- Carries two lamps and two button presses from a server's chassis to the front of its door.
- Datum: middle of the row, on the rear faces of two screw bosses; x points to the door's top, y along the row, z to the front.
- Bosses at (0, -19.3) and (-3.5, 19.3), for 3 mm screws with 7.6 mm washer heads.
- Door face at z = 11.9, with round 3.0 mm lamp windows at y = ±3.4 and square 4.4 mm button windows at y = ±10.2.
- Chassis lamps and switches at z = -9.5, on the same centres. The switches click after 0.3 mm.
- Black walls between the windows end at z = 1. A rib stands at x = 6.8.
- A press may cost 1 N beyond the switch. One lamp must not light the other's window.
- Up to 40 °C; 40,000 a year.

One clear polycarbonate moulding does all four jobs, with polished post ends. It is an open frame 1.8 mm thick between two screw lugs. The offset lug lets it fit one way only.

The lamp posts are 2.6 mm round and end 0.2 mm short of the chassis lamps. Each hangs on a neck only 1.2 mm wide, so little light leaks into the frame and across to the other post.

The buttons are 3.8 mm square and stand 0.6 mm proud. That travel covers the 0.2 mm gap and the 0.3 mm click. Each sits on an arm 19 mm long and 2.4 mm wide. The arm alone takes 3 x 2300 x 1.17 / 19³ x 0.6 = 0.7 N, and less in practice because the frame behind it bends too. The buttons have 0.3 mm of play a side at the window. They tilt when pressed, so rubbing has to be tried on first mouldings.

The model, in FreeCAD:

```python
"""Light pipe. An open frame between two lugs: the lamps hang on thin necks, which keep their light apart, and each button on a spring arm."""

import math

import FreeCAD as App
import Part
from FreeCAD import Vector

RIB_DRAFT = 0.6
PANEL_Z = 28.7
PANEL_FALL = 0.021
PORT_X = 204
LAMP_PITCH = 6.8
LAMP_D = 2.6
BUTTON = 3.8
BUTTON_TRAVEL = 0.6
BUTTON_ARM = 19
BOSS_Z = 12.5
PIPE_T, PIPE_W, PIPE_NECK = 1.8, 8, 1.2
FRAME_W, FRAME_X, FRAME_Y = 2.4, 4.2, 16.5  # bars of the light pipe
INLET_L = 7.5
PIPE_SCREWS = [(0, -19.3), (-3.5, 19.3)]  # one is offset, so that the pipe fits one way only
SCREW_HOLE = 3.4


def panel_z(x):
    return PANEL_Z - PANEL_FALL * abs(x)


LAMPS = [LAMP_PITCH * (i - 1.5) for i in range(4)]


def square_post(length, taper):
    """A square post along Z from the origin, narrowing by the taper."""
    height = abs(length)
    a = BUTTON / 2
    b = a - height * math.tan(math.radians(taper))
    # a wedge narrows along its Y axis, which is then turned to Z
    wedge = Part.makeWedge(-a, 0, -a, -b, -b, a, height, a, b, b)
    return wedge.rotated(Vector(0, 0, 0), Vector(1, 0, 0), math.copysign(90, length))


def round_post(length, taper):
    """A round post along Z from the origin, narrowing by the taper."""
    height = abs(length)
    axis = Vector(0, 0, math.copysign(1, length))
    r = LAMP_D / 2
    if taper == 0:
        return Part.makeCylinder(r, height, Vector(0, 0, 0), axis)
    tip = r - height * math.tan(math.radians(taper))
    return Part.makeCone(r, tip, height, Vector(0, 0, 0), axis)


def posts(z, button_length, lamp_length, taper=0):
    """The light pipe's posts from height z: square buttons at the ends, round lamps between."""
    buttons = [square_post(button_length, taper).translated(Vector(0, y, z)) for y in LAMPS[::3]]
    lamps = [round_post(lamp_length, taper).translated(Vector(0, y, z)) for y in LAMPS[1:3]]
    return buttons + lamps


fold = -BUTTON_ARM - FRAME_W


def frame_side(offset):
    """Corners of one side of the bars, at an offset from their centre line."""
    half = [
        (0, LAMPS[3] - offset),
        (fold - offset, LAMPS[3] - offset),
        (fold - offset, FRAME_Y + offset),
        (FRAME_X + offset, FRAME_Y + offset),
    ]
    return half + [(x, -y) for x, y in half[::-1]]


def upright_edges(shape, positions):
    """Edges along Z that stand at one of the given x positions."""
    return [
        e
        for e in shape.Edges
        if e.BoundBox.ZLength > PIPE_T / 2
        and any(abs(e.CenterOfMass.x - x) < 0.001 for x in positions)
    ]


corners = [Vector(x, y, 0) for x, y in frame_side(FRAME_W / 2) + frame_side(-FRAME_W / 2)[::-1]]
pipe = Part.Face(Part.makePolygon(corners + corners[:1])).extrude(Vector(0, 0, -PIPE_T))
inner = upright_edges(pipe, [fold + FRAME_W / 2, FRAME_X - FRAME_W / 2])
pipe = pipe.makeFillet(FRAME_W / 2, inner)
outer = upright_edges(pipe, [fold - FRAME_W / 2, FRAME_X + FRAME_W / 2])
pipe = pipe.makeFillet(FRAME_W * 3 / 2, outer)

necks = [
    Part.makeBox(FRAME_X, PIPE_NECK, PIPE_T, Vector(0, y - PIPE_NECK / 2, -PIPE_T))
    for y in LAMPS[1:3]
]
pipe = pipe.multiFuse(necks + posts(0, -PIPE_T, -PIPE_T))

# round lugs, rooted on the centre line of the bars
for x, y in PIPE_SCREWS:
    root = math.copysign(FRAME_Y, y)
    chord = math.sqrt((PIPE_W / 2) ** 2 - (y - root) ** 2)
    start = Vector(x - chord, root, 0)
    end = Vector(x + chord, root, 0)
    arc = Part.Arc(start, Vector(x, y + math.copysign(PIPE_W / 2, y), 0), end)
    outline = Part.Wire([arc.toShape(), Part.LineSegment(end, start).toShape()])
    pipe = pipe.fuse(Part.Face(outline).extrude(Vector(0, 0, -PIPE_T)))

for x, y in PIPE_SCREWS:
    pipe = pipe.cut(Part.makeCylinder(SCREW_HOLE / 2, PIPE_T + 2, Vector(x, y, -PIPE_T - 1)))

# to the front, and to the server's lamps and switches
front = panel_z(PORT_X) - BOSS_Z
pipe = pipe.multiFuse(posts(0, front + BUTTON_TRAVEL, front, RIB_DRAFT))
pipe = pipe.multiFuse(posts(-PIPE_T, -INLET_L, -INLET_L, RIB_DRAFT))

result = pipe.removeSplitter()
Part.show(result)
```
